A painting machine moves its robot's wrist and its turning platters by 06B-1 roller chains, all 1:1, and one wheel should fit every shaft end, with a chain circle of about 58 mm. Each end is 20 mm thick and 15 mm long, with a 6 × 6 × 14 key, and starts at a bearing's inner ring or a shaft's collar, whose face is as small as 23.8 mm across; at the tightest place a fixed flange, 76 mm across, stands 4 mm past that face, and a snap ring leaves 38.6 mm inside it. The peak torque is 30 N m at up to 56 rpm, and 640 wheels are needed a year.

Nineteen teeth of 9.525 mm pitch give a chain circle of 57.9 mm. At 30 N m the chain pulls with 30 / 0.029 = 1.0 kN, a modest load for C45. The blank is turned, then the teeth are milled and the keyway is broached.

The fixed flange decides where the teeth go. They take the outer 5.3 mm of the 15 mm length, so the chain, 13.5 mm wide, passes 1.6 mm above the flange. The hub is 34 mm across and turns freely inside the snap ring.

A hub of that size would rub on a bearing's outer ring, so a boss of 23.5 mm stands 0.7 mm proud and touches only the inner ring. The teeth are relieved on both sides to lead the chain in. An M4 set screw opposite the keyway keeps the wheel from sliding off.

CAD program (CadQuery, mm):

```python
"""Sprocket."""

import math
import cadquery as cq


def polar(r, angle, about=(0, 0)):
    return about[0] + r * math.cos(math.radians(angle)), about[1] + r * math.sin(math.radians(angle))


KEYS = {5: (5, 3, 2.3), 6: (6, 3.5, 2.8), 8: (7, 4, 3.3), 14: (9, 5.5, 3.8)}  # DIN 6885 width: height, depth in shaft, depth in hub
LEAD = 0.5  # lead-in chamfer
SHAFT_D = 20
RING_ABUT = 23.5
CHAIN_PITCH = 9.525
ROLLER_SEAT = 3.25
SPROCKET_TEETH = 19
SPROCKET_R = CHAIN_PITCH / 2 / math.sin(math.pi / SPROCKET_TEETH)
SPROCKET_D, SPROCKET_L, TOOTH_W, SPROCKET_HUB_D, SPROCKET_BOSS, SPROCKET_SCREW = 63, 15, 5.3, 34, 0.7, 6.5
TOOTH_RELIEF, TOOTH_RELIEF_D = 1.1, 54  # ISO 606 side relief


step, teeth = 360 / SPROCKET_TEETH, SPROCKET_L - TOOTH_W

# Midpoint of a flank arc that leaves the roller seat tangentially, as radius and angle
end = polar(ROLLER_SEAT, 180 - 62, (SPROCKET_R, 0))
tip = polar(SPROCKET_D / 2, 0.415 * step)
lean = math.degrees(math.atan2(tip[1] - end[1], tip[0] - end[0]))
middle = polar(math.dist(end, tip) / 2 / math.cos(math.radians((lean - 28) / 2)), (lean + 28) / 2, end)
flank_r, flank_angle = math.hypot(*middle), math.degrees(math.atan2(middle[1], middle[0]))

profile = cq.Workplane("XY", origin=(0, 0, teeth)).moveTo(*polar(SPROCKET_D / 2, -0.415 * step))
for k in range(SPROCKET_TEETH):
    seat = polar(SPROCKET_R, k * step)
    ends = [polar(ROLLER_SEAT, k * step + 180 - way * 62, seat) for way in (-1, 1)]
    profile = (
        profile
        .threePointArc(polar(flank_r, k * step - flank_angle), ends[0])
        .threePointArc(polar(SPROCKET_R - ROLLER_SEAT, k * step), ends[1])
        .threePointArc(polar(flank_r, k * step + flank_angle), polar(SPROCKET_D / 2, (k + 0.415) * step))
        .threePointArc(polar(SPROCKET_D / 2, (k + 0.5) * step), polar(SPROCKET_D / 2, (k + 0.585) * step))
    )
piece = profile.close().extrude(TOOTH_W)

for z, way in ((teeth, 1), (SPROCKET_L, -1)):
    outer = SPROCKET_D - TOOTH_RELIEF_D / 2
    relief = (
        cq.Workplane("XZ")
        .polyline([(TOOTH_RELIEF_D / 2, z), (outer, z), (outer, z + 2 * way * TOOTH_RELIEF)])
        .close()
        .revolve(360, (0, 0), (0, 1))
    )
    piece = piece.cut(relief)

# Hub with its boss, then the bore
hub = (
    cq.Workplane("XY")
    .circle(RING_ABUT / 2)
    .extrude(SPROCKET_BOSS)
    .union(cq.Workplane("XY", origin=(0, 0, SPROCKET_BOSS)).circle(SPROCKET_HUB_D / 2).extrude(teeth - SPROCKET_BOSS))
)
piece = (
    piece.union(hub)
    .cut(cq.Workplane("XY").circle(SHAFT_D / 2).extrude(SPROCKET_L))
    .faces("<Z")
    .edges(cq.selectors.RadiusNthSelector(0))
    .chamfer(LEAD)
)

# Keyway on the +x side of the bore
keyway = cq.Workplane("XY").box(SHAFT_D / 2 + KEYS[6][2], 6, SPROCKET_L, centered=(False, True, False))
piece = piece.cut(keyway)

# Cross hole for the set screw
screw = cq.Workplane("YZ", origin=(-SPROCKET_HUB_D / 2, 0, SPROCKET_SCREW)).circle(4 / 2).extrude(SPROCKET_HUB_D / 2)
result = piece.cut(screw)
```
